Truck drivers load a conveyor from its front end, where the chain turns round a wheel. This part guards the front and top of that turn. All positions are from the wheel's axle.
- The chain's outer edge runs 37.4 mm from the axle round the front, and then straight back at that height.
- Steel cheeks on both sides of the wheel are 82 mm apart over their outer faces. They reach 34 mm forward, 60 mm back, 88 mm down and 24 mm up.
- Two flat plates, made separately, lie against those cheeks and close the sides. They join this part's edges.
- A waiting pallet stack begins 83 mm behind the axle.
- It carries no working load, but boots and pallets will knock it. It must be easy to see.
- 40 a year.

Front and top can be one strip of sheet with a single bend, which leaves no seam where knocks land. I use 2 mm DC01, which bends cleanly, laser cut and later powder coated orange with its welded sides.

It is 83 mm wide, 1 mm more than over the cheeks, and the side plates meet its edges. At 82 mm the welded cover wouldn't slide on: some 0.08 mm of powder coat inside each side plate makes that 0.16 mm too tight, before any tolerance. At 83 mm the coat leaves 0.84 mm for tolerances, and the screws through the side plates draw them flat onto the cheeks. The face stands 45 mm ahead of the axle. Less the sheet, that leaves 5.6 mm to the chain. It runs from 102 mm below the axle to 64 mm above.

The top is 104 mm long and ends 59 mm behind the axle, 24 mm short of a waiting stack. Its underside clears the chain by 24 mm. The bend has a 2.5 mm inside radius.

The part in build123d (millimetres):

```python
"""End cover. The face and top of a cover. The face lies on z = 0, and y is up from the idler's axle."""

from build123d import *

Z = Vector(0, 0, 1)
CHAIN_H = 14.7
BEAM_W = 70
BEAM_Z = 560
BEAM_DECK = 105
STRIP_T = 10
CHAIN_TOP = BEAM_Z + BEAM_DECK + STRIP_T + CHAIN_H
END_R = 30
IDLER_Z = CHAIN_TOP - CHAIN_H / 2 - END_R
CHEEK_T = 6
COVER_T = 2
COVER_L = 104
COVER_Z = (550, 716)
COVER_PLAY = 0.5  # on each side, so that the coated cover slides over the cheeks


def bend_radius(t):
    return 1.25 * t


def outline(points, radius=0):
    """A closed polygon, its corners rounded."""
    turning = sum(a[0] * b[1] - a[1] * b[0] for a, b in zip(points, points[1:] + points[:1]))
    with BuildSketch() as sketch:
        Polygon(*(points if turning > 0 else points[::-1]), align=None)
        if radius:
            fillet(sketch.vertices(), radius)
    return sketch.sketch


def bent(points, t):
    """The section of a bent sheet: one face runs through the points, and the metal lies to its left."""
    near = [Vector(*p) for p in points]
    ways = [(b - a).normalized() for a, b in zip(near, near[1:])]
    left = [Z.cross(w) for w in ways]
    far = [p + (a + b) * (t / (1 + a.dot(b))) for p, a, b in zip(near, left[:1] + left, left + left[-1:])]
    with BuildSketch() as sketch:
        add(outline([(p.X, p.Y) for p in near + far[::-1]]))
        for k in range(1, len(near) - 1):
            inner, outer = (far[k], near[k]) if ways[k - 1].cross(ways[k]).Z > 0 else (near[k], far[k])
            for corner, radius in ((inner, bend_radius(t)), (outer, bend_radius(t) + t)):
                fillet(sketch.vertices().sort_by_distance(corner)[0], radius)
    return sketch.sketch


low, top = (z - IDLER_Z for z in COVER_Z)
with BuildPart() as part:
    extrude(Plane.YZ * bent([(low, 0), (top, 0), (top, COVER_L)], COVER_T), BEAM_W / 2 + CHEEK_T + COVER_PLAY, both=True)

result = part.part
```
